Please design the contact that joins a flat coil blade to the circuit board in a hydraulic valve's cable plug. Each valve takes six, so plan for 120,000 a year.

Put the datum on the board's underside at the middle of the blade's thickness. Z points up, and X points outward from the plug's centre.

- **Blade:** 0.8 mm thick along X and 6.3 mm wide along Y. It comes from below. Two of the three in a plug stop at Z -2.7; the earth blade stops at Z -1.7.
- **Board:** 1.6 mm thick, with plated 1.2 mm holes at X -0.8 and X -3.2, both at Y 0.
- **Room below the board:** X -5.5 to 1.7, Y ±2, down to Z -11.6.

It carries up to 1.4 A for 0.2 s, then 0.55 A without limit. The board may reach an estimated 110 °C, and the power pack vibrates. The plug must come off and go back on by hand when a coil is changed.

This contact has to grip a 0.8 mm blade, stay springy when warm and take solder. I chose spring-hard phosphor bronze strip, 0.6 mm thick, tinned. At 120,000 a year a stamping die pays, and a flat fork needs no bending.

The two prongs flex in the plane of the strip. Their nibs stand 0.5 mm apart, so the blade moves each one 0.15 mm. Treated as an even beam 1.0 mm wide and 8.9 mm long, a prong presses with 3 × 110,000 × 0.05 × 0.15 / 8.9³ = 3.5 N. Its root then sees 3.5 × 8.9 / 0.1 = 312 MPa. The prongs taper towards the tip, which lowers both figures.

The mouth opens to 1.4 mm to lead the blade in. Above the nibs the slot is 1.2 mm wide and clears the blade. The back is 1.2 mm high, which leaves 0.5 mm over the earth blade.

Two tails, 2.4 mm apart, keep the fork from turning on the board. Each stands 0.8 mm above the board for soldering. At 1.4 A, even one tail alone would carry only 1.4 / (0.9 × 0.6) = 2.6 A/mm².

CAD program (CadQuery, mm):

```python
"""Socket contact. x = 0 is the middle of the blade, z = 0 the underside of the board."""

import cadquery as cq

BOARD_T = 1.6
PIN_L = BOARD_T + 0.8
CONTACT_T, CONTACT_BACK, TAIL_W, TAILS = 0.6, 1.2, 0.9, (-0.8, -3.2)
FORK_W, FORK_TIP_W, FORK_L, FORK_SLOT, FORK_GAP = 3.2, 2.5, 11.3, 1.2, 0.5


def contact_outline():
    """Two tapered prongs whose nibs pinch the blade, under a back with two solder tails."""
    prong = [(FORK_SLOT / 2, -CONTACT_BACK), (FORK_SLOT / 2, 2 - FORK_L), (FORK_GAP / 2, 1.2 - FORK_L), (FORK_GAP / 2, 0.9 - FORK_L),
             (FORK_SLOT / 2 + 0.1, -FORK_L), (FORK_TIP_W / 2, -FORK_L), (FORK_W / 2, -CONTACT_BACK)]
    tails = [(x + way * TAIL_W / 2, z) for x in TAILS for way, z in ((1, 0), (1, PIN_L), (-1, PIN_L), (-1, 0))]
    return prong + [(FORK_W / 2, 0), *tails[:-1], (tails[-1][0], -CONTACT_BACK)] + [(-x, z) for x, z in prong[::-1]]


result = cq.Workplane("XZ").polyline(contact_outline()).close().extrude(CONTACT_T / 2, both=True)
```
